- Closes one flank of a drone's centre frame and carries the canopy's edge there.
- Datum: top face of the lower frame plate, on the flank's centre line, at the line of plate holes.
- The upper plate lies 34 mm above. Both plates have 3.4 mm holes 68 mm to each side.
- The canopy's inner face has two fixing points, 88 mm to each side, 48.4 mm outward and 7 mm up. There the face's outward normal tips 4.3° upward.
- The canopy is screwed on from outside and comes off for service.
- It weighs about 1 kg and rests on eight such points.
- Arm roots on both sides leave 200 mm of clear width.
- Needed: 40 a year.

The canopy stands 48 mm outside the frame, so this wall needs two arms as well as a web. Sintered PA12 makes both in one piece, with the screw faces tipped to the canopy's 4.3°.

The web is 2.4 mm thick and 188 mm wide, inside the 200 mm allowed. Two windows of 44 x 20 mm lighten it. Round 9 mm posts fill the 34 mm between the plates, and through bolts clamp the plates on them.

Each arm is 6 mm thick. It tapers from 28 mm high at the web to 8 mm at its tip, as the bending moment does. It ends in a 10 mm boss with a 4 mm hole for a melted-in M3 threaded insert, because the canopy comes off often and a thread cut in nylon would wear.

CAD program (build123d, mm):

```python
"""Side wall. Stands between the plates on the flank that faces +x, and carries the canopy.

The origin is on the drone's centre axis at ground level, with z up; the brief's datum lies at (210, 0, 527).
"""

import math
from build123d import *

CLEAR = {2: 2.4, 3: 3.4, 4: 4.5, 5: 5.5}
ARM_Z = 544
PLATE_T = 1.5
ROOT_SQ = 34
LOWER_Z = ARM_Z - ROOT_SQ / 2 - PLATE_T
UPPER_Z = ARM_Z + ROOT_SQ / 2
WALL_R, WALL_HALF, WALL_BOLT, CANOPY_SCREW, CANOPY_SCREW_Z = 210, 94, 68, 88, 534
CANOPY_Z = 514
CANOPY_T = 1.5
FLANK = (60, 261, 520, 495)  # bearing from straight ahead, reach at the rim, radius, height of its centre
CUT, HERE = Mode.SUBTRACT, Location()
BASE = (Align.CENTER, Align.CENTER, Align.MIN)
SIDES = (1, -1)


def at(origin, z=(0, 0, 1), x=None):
    """A place whose z axis points along z."""
    return Plane(origin, x or ((1, 0, 0) if abs(z[0]) < 0.99 else (0, 1, 0)), z).location


def along_x(x=0, y=0, z=0, way=1):
    return at((x, y, z), (way, 0, 0))


def along_y(x=0, y=0, z=0, way=1):
    return at((x, y, z), (0, way, 0))


def outline(points):
    """A flat face through corners (x, y) or (x, y, corner radius)."""
    face = Face(Wire.make_polygon([(p[0], p[1], 0) for p in points]))
    for x, y, radius in (p for p in points if len(p) == 3):
        face = face.fillet_2d(radius, [face.vertices().sort_by_distance((x, y, 0))[0]])
    return face


def rounded(points, radius):
    return [(x, y, radius) for x, y in points]


def rectangle(x0, x1, y0, y1, radius=0):
    corners = [(x0, y0), (x1, y0), (x1, y1), (x0, y1)]
    return rounded(corners, radius) if radius else corners


def prism(points, z0, z1, place=HERE, mode=Mode.ADD):
    plane = Plane(place)
    extrude(place * Pos(0, 0, z0) * outline(points), z1 - z0, dir=plane.z_dir, mode=mode)


def block(x0, x1, y0, y1, z0, z1, place=HERE, mode=Mode.ADD, r=0):
    prism(rectangle(x0, x1, y0, y1, r), z0, z1, place, mode)


def rod(d, z0, z1, place=HERE, mode=Mode.ADD):
    with Locations(place * Pos(0, 0, z0)):
        Cylinder(d / 2, z1 - z0, align=BASE, mode=mode)


def holes(d, spots, z0, z1, place=HERE):
    with Locations(*[place * Pos(x, y, z0) for x, y in spots]):
        Cylinder(d / 2, z1 - z0, align=BASE, mode=CUT)


def reach(facet, z, inset=0):
    """How far a facet of the canopy stands from the centre at height z."""
    _, rim, radius, centre = facet
    return rim - math.sqrt(radius ** 2 - (CANOPY_Z - centre) ** 2) + math.sqrt((radius - inset) ** 2 - (z - centre) ** 2)


def canopy_screw(side):
    """On the canopy's inner face, square to the flank that faces +x."""
    lean = (CANOPY_SCREW_Z - FLANK[3]) / FLANK[2]
    return at((reach(FLANK, CANOPY_SCREW_Z, CANOPY_T), side * CANOPY_SCREW, CANOPY_SCREW_Z), (math.sqrt(1 - lean ** 2), 0, lean), (0, 1, 0))


z0, z1 = LOWER_Z + PLATE_T, UPPER_Z
with BuildPart() as wall:
    block(WALL_R - 1.2, WALL_R + 1.2, -WALL_HALF, WALL_HALF, z0, z1)
    for s in SIDES:
        prism(rectangle(s * 32 - 22, s * 32 + 22, z0 + 7, z1 - 7, 9), WALL_R - 5, WALL_R + 5, along_x(), CUT)
        rod(9, z0, z1, Pos(WALL_R, s * WALL_BOLT))
        rod(10, -8, 0, canopy_screw(s))
        tip = canopy_screw(s).position.X - 4
        prism([(WALL_R, z0), (tip, CANOPY_SCREW_Z - 4), (tip, CANOPY_SCREW_Z + 4), (WALL_R, z1 - 6)], -3, 3, along_y(y=s * CANOPY_SCREW, way=-1))
        rod(4, -8, 1, canopy_screw(s), CUT)
    holes(CLEAR[3], [(WALL_R, s * WALL_BOLT) for s in SIDES], z0, z1)

result = wall.part
```
